The thumb piece for a module's latch is yours. It goes on a flat steel stem that stands 8.7 out of the rear panel, 1.5 thick and 4 high. The stem's underside has a notch 0.6 deep, from 0.5 to 2.3 off the panel. Use the stem's centre line and the panel's face as datum.

The stem moves down 2.5 when pressed, with up to 20 N. A fixed handle lies below, its top 6.0 under the stem's centre line at rest, and the button must not touch it or the panel. It is fitted once the latch is shut into the panel, from outside, straight onto the stem, with no tool, and has to stay on for good. Colour blue, the mark for air drawn in; V0 plastic. 60,000 a year.

The handle limits the height: 6.0 less 2.5 of travel leaves 3.5 below the centre line. At 6.5 high the button keeps 0.25. It is 10 wide and 10 long for a thumb, with rounded outer edges, and starts 0.4 off the panel.

It is a blue PC-ABS V0 cap, moulded with a straight pull. A pocket 1.6 x 4.1 fits the stem with 0.1 of play, and the sides are cored to avoid a lump.

Two slits free an arm in its floor, 1.2 thick and 7.3 long, with a hook 0.45 high that clicks into the notch. Passing the stem bends it by 0.4, a strain of 1.5 × 1.2 × 0.4 / 5.65² = 2.3%. That is fine for one assembly but not for repeated removal. The hook has 0.25 of room past the notch's edge, so it springs fully home. A window in the end frees it from the mould.

The part in CadQuery (millimetres):

```python
"""Button. A cap for the stem. Two slits free an arm in its floor, whose hook clicks into the notch.

Its origin lies on the stem's centre line, 0.4 off the panel's face; z points away from the panel, and y up.
"""

import cadquery as cq

DRAFT = 0.6
EDGE = 0.5
SLIT = 1
LATCH_T = 1.5
STEM = (11, 15)
STEM_LENGTH = 8.7
NOTCH = (0.5, 2.3)
BUTTON_W, BUTTON_H, BUTTON_L, BUTTON_GAP, BUTTON_PLAY = 10, 6.5, 10, 0.4, 0.1
BUTTON_ARM, BUTTON_BARB, BUTTON_SLACK = 7.3, 0.45, 0.25  # the slack is the hook's room past the notch's edge
BUTTON_FLOOR, BUTTON_HOOK = (STEM[0] - STEM[1] - BUTTON_PLAY) / 2, NOTCH[1] - BUTTON_GAP - BUTTON_SLACK


def pair(x0, x1, y0, y1, radius=0):
    """A rectangle and its twin on the other side of the centre line."""
    centres = [(side * (x0 + x1) / 2, (y0 + y1) / 2) for side in (-1, 1)]
    sketch = cq.Sketch().push(centres).rect(x1 - x0, y1 - y0).reset()
    return sketch.vertices().fillet(radius).reset() if radius else sketch


half, floor, deep = (LATCH_T + BUTTON_PLAY) / 2, BUTTON_FLOOR, STEM_LENGTH - BUTTON_GAP
button = (
    cq.Workplane("XY")
    .placeSketch(cq.Sketch().rect(BUTTON_W, BUTTON_H).vertices().fillet(1.5).reset())
    .extrude(BUTTON_L, taper=DRAFT)
    .faces(">Z")
    .edges()
    .fillet(0.8)
)
button = button.cut(cq.Workplane("XY").rect(2 * half, -2 * floor).extrude(deep))
for core in (pair(half + 1.2, BUTTON_W / 2 - 1.2, floor, -floor, EDGE), pair(half - BUTTON_PLAY, half + 2, -BUTTON_H, floor + SLIT)):
    button = button.cut(cq.Workplane("XY").placeSketch(core).extrude(BUTTON_ARM, taper=DRAFT))

# a window in the end frees the hook from the mould
button = button.cut(cq.Workplane("XY").center(0, floor + SLIT / 2).rect(2 * half, SLIT).extrude(BUTTON_L))

hook = (
    cq.Workplane("YZ")
    .polyline([(floor, 0.2), (floor + BUTTON_BARB, BUTTON_HOOK - 0.5), (floor + BUTTON_BARB, BUTTON_HOOK), (floor, BUTTON_HOOK)])
    .close()
    .extrude(half - BUTTON_PLAY, both=True)
)

result = button.union(hook)
```
